Every module of a tabletop drink mixing robot arm is screwed to one flat board. Staff move the modules about for each event.

- Modules bolt down with M3 screws. From the board's middle, their positions are multiples of 10 mm in x, and 5 mm plus multiples of 10 in y. They reach x 200 and y ±205, and any module may move anywhere.
- Lead plugs of 8.4 x 2.5 mm must get through to the underside close to any module.
- Sixteen feet, 6 mm high, are stuck underneath at ±65 and ±190 mm both ways.
- The heaviest vessel is a full glass of 760 g on a 64 mm base; it may stand anywhere and sag by 2 mm at most.
- Drinks get spilled on it.
- Room: 480 x 480 mm. Mass: under 1 kg.
- 300 a year.

Since any module may go anywhere, the whole board is a grid: 41 by 42 holes of 3.2 mm at 10 mm pitch, on 418 x 426 mm. Only those at the feet are lost. Plugs pass through 14 by 14 slots of 9 x 3 mm, one every 30 mm. Each slot lies midway between two columns of holes, which leaves 1.9 mm of material on either side. The four corner slots are partly covered by the feet, which are 12 mm across, and pass no plug; a plug there takes the next slot, 30 mm away.

That makes over 1,900 openings in a flat sheet, so it is laser-cut. ABS doesn't mind spilled drinks and weighs about 0.5 kg here; aluminium of the same size would weigh 1.3 kg.

The thickness is 3 mm. Take a strip as wide as the glass, weakened by holes along its whole length, over the longest span of 130 mm. It sags 7.5 x 130³ / (48 x 2200 x 98) = 1.6 mm, and the board around it helps.

The model, in build123d:

```python
"""Workbench."""

from build123d import *

SHEET = 3  # black ABS
M3_HOLE = 3.2
BENCH_X, BENCH_Y = 418, 426
GRID, GRID_COUNT = 10, (41, 42)
SLOT_PITCH, SLOT_COUNT, SLOT_L, SLOT_W = 30, 14, 9, 3  # a lead's plug passes these

outline = RectangleRounded(BENCH_X, BENCH_Y, 1).wire()
holes = [place * Wire.make_circle(M3_HOLE / 2) for place in GridLocations(GRID, GRID, *GRID_COUNT)]
slots = [place * Wire.make_rect(SLOT_W, SLOT_L) for place in GridLocations(SLOT_PITCH, SLOT_PITCH, SLOT_COUNT, SLOT_COUNT)]
with BuildPart() as bench:
    extrude(Face(outline, holes + slots), amount=SHEET, clean=False)

result = bench.part
```
